This piece bolts a servo motor to its machine and holds the front bearing. Distances run rearward from the mounting face.

- Machine: pilot 40 j6, 2.5 mm high, true within 0.03 mm; four M5 bolts on a 63 mm circle at 45°, 5.8 mm holes.
- Bearing 12 x 28 x 8 at 8 to 16 mm, with a wave spring in the 1.5 mm ahead of it. The shaft there is 11.92 mm. A 12 x 24 x 4 seal may be added from the front.
- Housing, 55 mm square, from 9 mm: bore 50 mm, 4.5 mm deep; O-ring 48 x 1; M3 threads at radius 27.5 mm, 30° and every 90°; a 3 mm dowel standing 3.5 mm forward at radius 27.8 mm, 240°.
- Winding posts reach forward to 15 mm outside radius 21 mm; resin starts at 17.5 mm.

Loads: 175 N radially at the bearing, 2.8 Nm. Dusty hall. 3,000 a year.

Pilot, bearing seat and spigot must share one axis, and the shape between them is free. At 3,000 a year a die casting in A380 pays; its fits are then turned and its screw holes drilled.

The plate is 9 mm thick. Solid metal from bearing to spigot would make a thick lump that cools slowly, so a cored trough runs round the bearing's hub, with 3° of draft and four 2 mm ribs. It leaves about 3 mm of wall round the bearing and 2.5 mm of floor outside the pilot. The hub ends at 17 mm, 0.5 mm short of the resin.

The spigot is 49.95 mm across and 4 mm long. Its groove squeezes the O-ring by a fifth. The M3 heads sink 3.3 mm, so they stay below the mounting face. A 24 mm recess takes the later seal, and a 2 mm web parts it from the spring. Four equal cored holes let the flange go on in any quarter turn; any of them takes the dowel.

CAD program (CadQuery, mm):

```python
"""Flange."""

from math import cos, radians, sin, tan
import cadquery as cq

SQUARE, CORNER_R = 55, 4.5
FLANGE_T = 9
LEAD_IN, EDGE = 0.5, 0.3  # chamfers on fits, and on other edges
SCREWS = {2.5: (4.5, 2.5, 2, 0.45, 2.9, 5), 3: (5.5, 3, 2.5, 0.5, 3.4, 6)}
CLEAR, COUNTERBORE = ({d: row[k] for d, row in SCREWS.items()} for k in (4, 5))
BIG = 3
BORE_D = 50
SPIGOT_PLAY = 0.05
SPIGOT_L = 4
SPIGOT_D = BORE_D - SPIGOT_PLAY
SEAL_GROOVE_D = 48.4
SEAL_GROOVE_W = 1.5
SEAL_LAND = 1.2
DOWEL_R = 27.8
DOWEL_ANGLE = 240
PILOT_D, PILOT_H, BOLT_CIRCLE, BOLT_HOLE = 40, 2.5, 63, 5.8
RECESS_D, RECESS_AT, SHAFT_HOLE_D = 24, 4.5, 13  # takes the optional 12 x 24 x 4 shaft seal, whose lip runs on the shaft's step
FLANGE_SCREW_R = 27.5
FLANGE_SCREW_ANGLE = 30
FLANGE_SINK = 3.3
FRONT_HUB_D, FRONT_HUB_AT, POCKET_AT = 34, 17, 6.5
TROUGH_D, TROUGH_AT, TROUGH_RIBS, TROUGH_RIB_W, TROUGH_DRAFT = 45, 2.5, 4, 2, 3
CORED_D, CORED_AT = 3.8, 2  # four cored holes in the back; any of them takes the dowel
CORE_DRAFT = 2
FRONT_BEARING = (12, 28, 8, 17.1, 17.7)
BEARING_PLAY = 0.01


def polar(r, angle):
    return (r * cos(radians(angle)), r * sin(radians(angle)))


def circle_of(r, count, first=0):
    return [polar(r, first + 360 * k / count) for k in range(count)]


BOLT_SPOTS = circle_of(BOLT_CIRCLE / 2, 4, 45)
FLANGE_SCREW_SPOTS = circle_of(FLANGE_SCREW_R, 4, FLANGE_SCREW_ANGLE)


def turned(*points):
    """A half section through (diameter, z) points, revolved about z."""
    return cq.Workplane("XZ").polyline([(d / 2, z) for d, z in points]).close().revolve(360, (0, 0, 0), (0, 1, 0))


def holes(spots, d, depth):
    """Plain holes along z, up from the flange's front."""
    return cq.Workplane("XY").pushPoints(spots).circle(d / 2).extrude(depth)


FLANGE_FRONT = [(PILOT_D - 2 * LEAD_IN, -PILOT_H), (PILOT_D, LEAD_IN - PILOT_H), (PILOT_D, 0)]
FLANGE_SPIGOT = [
    (SPIGOT_D, FLANGE_T),
    (SPIGOT_D, FLANGE_T + SPIGOT_L - LEAD_IN),
    (SPIGOT_D - 2 * LEAD_IN, FLANGE_T + SPIGOT_L),
]
SEAL_NEAR = FLANGE_T + SEAL_LAND
SEAL_FAR = SEAL_NEAR + SEAL_GROOVE_W
SEAL_GROOVE = [(SEAL_GROOVE_D, SEAL_NEAR), (BORE_D + 1, SEAL_NEAR), (BORE_D + 1, SEAL_FAR), (SEAL_GROOVE_D, SEAL_FAR)]
FLANGE_RECESS = [(RECESS_D + 2 * EDGE, -PILOT_H), (RECESS_D, EDGE - PILOT_H), (RECESS_D, RECESS_AT), (SHAFT_HOLE_D, RECESS_AT)]
POCKET_D = FRONT_BEARING[1] + BEARING_PLAY
FLANGE_POCKET = [(SHAFT_HOLE_D, POCKET_AT), (POCKET_D, POCKET_AT), (POCKET_D, FRONT_HUB_AT - LEAD_IN), (POCKET_D + 2 * LEAD_IN, FRONT_HUB_AT)]


def flange_trough():
    """The cored room between the bearing's hub and the spigot, less its ribs."""
    lean, top, rib_top = tan(radians(TROUGH_DRAFT)), FRONT_HUB_AT + 1, FLANGE_T + SPIGOT_L - 1
    inner, outer, depth = FRONT_HUB_D / 2, TROUGH_D / 2, top - TROUGH_AT
    section = (
        cq.Sketch()
        .polygon([
            (inner, top),
            (inner + lean * depth, TROUGH_AT),
            (outer - lean * depth, TROUGH_AT),
            (outer, top),
            (inner, top),
        ])
        .vertices("<Y")
        .fillet(1)
    )
    trough = cq.Workplane("XZ").placeSketch(section).revolve(360, (0, 0, 0), (0, 1, 0))

    foot = TROUGH_AT - 1
    half_top = TROUGH_RIB_W / 2
    half_foot = half_top + lean * (rib_top - foot)
    rib = (
        cq.Workplane("YZ")
        .polyline([(-half_foot, foot), (half_foot, foot), (half_top, rib_top), (-half_top, rib_top)])
        .close()
        .extrude(outer + 2)
    )
    for k in range(TROUGH_RIBS):
        trough = trough.cut(rib.rotate((0, 0, 0), (0, 0, 1), 360 * k / TROUGH_RIBS))
    return trough


def flange_cored_holes():
    depth, slope = FLANGE_T + 1 - CORED_AT, tan(radians(CORE_DRAFT))
    cone = cq.Solid.makeCone(CORED_D / 2 - (FLANGE_T - CORED_AT) * slope, CORED_D / 2 + slope, depth)
    pin = cq.Workplane(obj=cone).faces("<Z").edges().fillet(0.8).val()
    return (
        cq.Workplane("XY", origin=(0, 0, CORED_AT))
        .pushPoints(circle_of(DOWEL_R, 4, DOWEL_ANGLE))
        .eachpoint(lambda loc: pin.moved(loc))
    )


flange = (
    cq.Workplane("XY")
    .rect(SQUARE, SQUARE)
    .extrude(FLANGE_T)
    .edges("|Z")
    .fillet(CORNER_R)
    .union(turned((0, -PILOT_H), *FLANGE_FRONT, (0, 0)))  # pilot
    .union(turned((0, FLANGE_T), *FLANGE_SPIGOT, (0, FLANGE_T + SPIGOT_L)))
    .union(cq.Workplane("XY").circle(FRONT_HUB_D / 2 + 1).extrude(FRONT_HUB_AT))
    .cut(flange_trough())
    .cut(turned(*SEAL_GROOVE))
    .cut(turned((0, -PILOT_H), *FLANGE_RECESS, *FLANGE_POCKET, (0, FRONT_HUB_AT)))
    .cut(holes(BOLT_SPOTS, BOLT_HOLE, FLANGE_T))
    .cut(holes(FLANGE_SCREW_SPOTS, CLEAR[BIG], FLANGE_T))
    .cut(holes(FLANGE_SCREW_SPOTS, COUNTERBORE[BIG], FLANGE_SINK))
    .cut(flange_cored_holes())
)

result = flange
```
